Behind a robot's column a pair of braces ties it to its base against a tilting moment of 21 N m; this is the left one, 120 a year. From the column's centre plane, its back face and the base's top: M5 threads in the column are 13 mm out, 25 and 105 mm up; M4 threads in the base's edge are 5.5 mm down at 20, 65 and 110 mm back, behind a box wall whose outer face is 51 mm out. At 11 mm down the base steps out to 70 mm, and nothing can go lower there. A cable bush for a 14 mm hole sits 30 mm out and 45 mm up. Air slots in the box wall must stay open: 5 mm wide, falling 48° to the rear, centred (back/up) at 28/53, 26/38, 84/18, 69/16 and 54/14 mm, with 20, 8, 24, 14 and 6 mm between end centres. A guard stands 128 mm back.

Two faces at right angles need joining, so one bend in 3 mm sheet does the job. 5052-H32 bends at a 3 mm inside radius; the blank is laser-cut with every hole and slot in it.

The narrow flange lies on the column's back and the web on the box wall. Half the moment, 10.5 N m, over the upper screw's 105 mm is about 100 N, light work for an M5. The web's top edge slopes from 129 mm at the column to 2 mm at the rear, as the bending falls away toward the toe.

The flange stops 1 mm above the base, and the web only drops beside it from 10 mm back, clear of the bend. The M4 screws pass through web and box wall together, so they hold both. The web repeats the wall's five slots and has a sixth above them.

CAD program (build123d, mm):

```python
"""Left gusset, on the -x side of the column's centre plane; y runs to the rear from the column's front, so its back face is y = 120, and z runs up from the base's top."""

from functools import cache
from build123d import *

CLEAR = {2: 2.4, 2.5: 2.9, 3: 3.4, 4: 4.5, 5: 5.5, 6: 6.6, 8: 9}
BUSH_WALL = 1
PEDESTAL_H = 11
SPINE_REAR = 118
REAR_T = 2
REAR_SCREW_X = 13
REAR_Y = SPINE_REAR + REAR_T
CABLE_X = -30
CABLE_HOLE = 12
LOW_CABLE_Z = 45
GUSSET_T, GUSSET_H, GUSSET_TOE, GUSSET_SCREW_ZS, GUSSET_SCREW_YS = 3, 129, (246, 2), (25, 105), (140, 185, 230)
BOX_HALF = 45
BOX_SIDE_T = 6
BOX_VENTS = [(150, 70, 30), (148, 53, 20), (146, 38, 8), (204, 18, 24), (189, 16, 14), (174, 14, 6)]  # y, z, length
UP = (0, 0, 1)
RIGHT = (1, 0, 0)
FRONT = (0, -1, 0)
HANGS = (Align.CENTER, Align.CENTER, Align.MAX)


def facing(out, points):
    """A place at each point, with its z along out."""
    return [Plane(p, z_dir=out).location for p in points]


def drilled(out, points, diameter, depth):
    with Locations(*facing(out, points)):
        Cylinder(diameter / 2, depth, align=HANGS, mode=Mode.SUBTRACT)


def outline(corners, mode=Mode.ADD):
    """A polygon through corners that may run either way round."""
    area = sum(a[0] * b[1] - b[0] * a[1] for a, b in zip(corners, [*corners[1:], corners[0]]))
    Polygon(*(corners if area > 0 else corners[::-1]), align=None, mode=mode)


def inset(line, depth):
    """The line moved to its left, with mitred corners."""
    ways = [(Vector(*b) - Vector(*a)).normalized() for a, b in zip(line, line[1:])]
    lefts = [Vector(-w.Y, w.X) for w in (ways[0], *ways, ways[-1])]
    moves = [(a + b) * (depth / (1 + a.dot(b))) for a, b in zip(lefts, lefts[1:])]
    return [(p[0] + m.X, p[1] + m.Y) for p, m in zip(line, moves)]


def folded(plane, line, thickness):
    """Section of a sheet that lies to the left of the line, bent at a radius of one thickness."""
    inner = inset(line, thickness)
    with BuildSketch(plane) as section:
        outline([*line, *inner[::-1]])
        for before, corner, after, twin in zip(line, line[1:], line[2:], inner[1:]):
            left = (Vector(corner) - Vector(before)).cross(Vector(after) - Vector(corner)).Z > 0
            for point, radius in zip((corner, twin) if left else (twin, corner), (2 * thickness, thickness)):
                fillet(section.vertices().sort_by_distance(point)[0], radius)
    return section.sketch


def other_hand(shape, about=Plane.YZ):
    with BuildPart() as twin:
        add(mirror(shape, about, mode=Mode.PRIVATE))
    return twin.part


GUSSET_FOOT_SCREWS = [(y, -PEDESTAL_H / 2) for y in GUSSET_SCREW_YS]
GUSSET_X = BOX_HALF + BOX_SIDE_T + GUSSET_T
GUSSET_LINE = [(5, REAR_Y), (GUSSET_X, REAR_Y), (GUSSET_X, GUSSET_TOE[0])]


def box_vents(plane, slots):
    with BuildSketch(plane) as vents:
        for y, z, length in slots:
            with Locations((y, z)):
                SlotCenterToCenter(length, 5, rotation=-48)
    return vents.sketch


@cache
def make_right_gusset():
    root = REAR_Y + 2 * GUSSET_T + 4
    with BuildPart() as gusset:
        extrude(folded(Plane.XY.offset(-PEDESTAL_H), GUSSET_LINE, GUSSET_T), amount=GUSSET_H + PEDESTAL_H, dir=UP)
        with BuildSketch(Plane.YZ):
            outline([(REAR_Y, 1), (root, 1), (root, -PEDESTAL_H), (GUSSET_TOE[0], -PEDESTAL_H), GUSSET_TOE, (root, GUSSET_H), (REAR_Y, GUSSET_H)])
        extrude(amount=GUSSET_X, mode=Mode.INTERSECT)
        extrude(box_vents(Plane.YZ, BOX_VENTS), amount=GUSSET_X, mode=Mode.SUBTRACT)
        drilled(RIGHT, [(GUSSET_X, y, z) for y, z in GUSSET_FOOT_SCREWS], CLEAR[4], GUSSET_T)
        drilled(FRONT, [(REAR_SCREW_X, REAR_Y, z) for z in GUSSET_SCREW_ZS], CLEAR[5], GUSSET_T)
        drilled(FRONT, [(-CABLE_X, REAR_Y, LOW_CABLE_Z)], CABLE_HOLE + 2 * BUSH_WALL, GUSSET_T)
    return gusset.part


@cache
def make_left_gusset():
    return other_hand(make_right_gusset())


result = make_left_gusset()
```
